- Turns an ankle drive's torque into the pull and push of a rod that moves a robot's foot.
- Datum: the drive's output face and axis.
- Output: pilot 14 across, 3 high; six M4 threads on a 30 circle; a 4 mm dowel 15 mm from the axis, toward the rod, standing 4 mm out.
- Rod: a ball joint 46 mm from the axis, held by an M8 x 35 screw through its 20 mm wide ball and a washer 16 x 1.6. Its eye is 26 across; its shank, 14 across, ends 36 mm from the ball's centre, at a jam nut 13 across flats and 4 high. At this end the rod leans toward the crank by up to 10 degrees; it must stay off the crank.
- A fixed plate lies 1 mm behind the datum face. At the upper of a leg's two ankle drives it also steps up to 5 mm in front of that face, 1 mm from the crank's end at the top of the swing.
- Loads: 63 N m peak, both ways. The rod's force is 1.4 kN when square to the crank, and 2.6 kN at the ends of the swing, 32 degrees from in line.
- 32 a year. Outdoors, dusty.

The arm tapers from a hub of 21 mm radius to an end of 9 mm. It is a flat milled piece of 7075-T6, 10 mm thick, with the six M4 heads sunk below its face.

Under the ball stands a boss 4 mm high. It lifts the rod end's leaning shank and jam nut off the hub: they reach about 14 mm below the ball's centre, and the hub's face lies 15.6 mm below it. It also lengthens the M8 thread to 14 mm, so that the screw has 13.4 mm of grip in aluminium.

The lift has a price. The rod acts 20.6 mm from the arm's middle plane, so its pull along the crank bends the arm out of its plane. At the end of the swing that is 2.2 kN x 20.6 mm = 45 N m. At the boss the arm is 23 x 10 mm, which gives about 120 MPa, roughly a quarter of the alloy's yield. The rod's sideways force, 1.4 kN, also twists the arm there, with about 50 MPa of shear, which 7075 takes as well. The dowel places the crank on the output in one position only.

The part in CadQuery (millimetres):

```python
"""Crank."""

import math
import cadquery as cq

CLEAR = {2.5: 2.9, 3: 3.4, 4: 4.5, 5: 5.5, 6: 6.6, 8: 9}
COUNTERBORE = {3: 6.2, 4: 7.7, 5: 9.2, 6: 11, 8: 14}
PIN_PLAY = 0.03
DOWEL = 4
DOWEL_SLIP = DOWEL + PIN_PLAY

ANKLE = dict(out_bolts=6, out_bolt=4, out_circle=30, out_grip=5, pilot=14)
CRANK, CRANK_T, CRANK_HUB, CRANK_END = 46, 10, 21, 9
CRANK_BOSS = 4  # keeps the leaning rod end off the crank's hub


def outline(distance, hub, end):
    """A hub at the origin and a round end along x, joined by their tangents."""
    sin = (hub - end) / distance
    cos = math.sqrt(1 - sin**2)
    return (
        cq.Workplane("XY")
        .moveTo(hub * sin, -hub * cos)
        .lineTo(distance + end * sin, -end * cos)
        .threePointArc((distance + end, 0), (distance + end * sin, end * cos))
        .lineTo(hub * sin, hub * cos)
        .threePointArc((-hub, 0), (hub * sin, -hub * cos))
        .close()
    )


def output_seat(body, s, thickness):
    """The bore for an output's pilot, and the holes for its screws and dowel."""
    size = s["out_bolt"]
    return (
        body.faces(">Z").workplane(origin=(0, 0, thickness))
        .hole(s["pilot"])
        .polarArray(s["out_circle"] / 2, 180 / s["out_bolts"], 360, s["out_bolts"])
        .cboreHole(CLEAR[size], COUNTERBORE[size], thickness - s["out_grip"])
        .pushPoints([(s["out_circle"] / 2, 0)])
        .hole(DOWEL_SLIP)
    )


part = outline(CRANK, CRANK_HUB, CRANK_END).extrude(CRANK_T)
part = output_seat(part, ANKLE, CRANK_T)
part = (
    part.faces(">Z").workplane(origin=(CRANK, 0, CRANK_T))
    .circle(CRANK_END - 1)
    .extrude(CRANK_BOSS)
    .faces(">Z").workplane(origin=(CRANK, 0, CRANK_T + CRANK_BOSS))
    .hole(8)
)

result = part
```
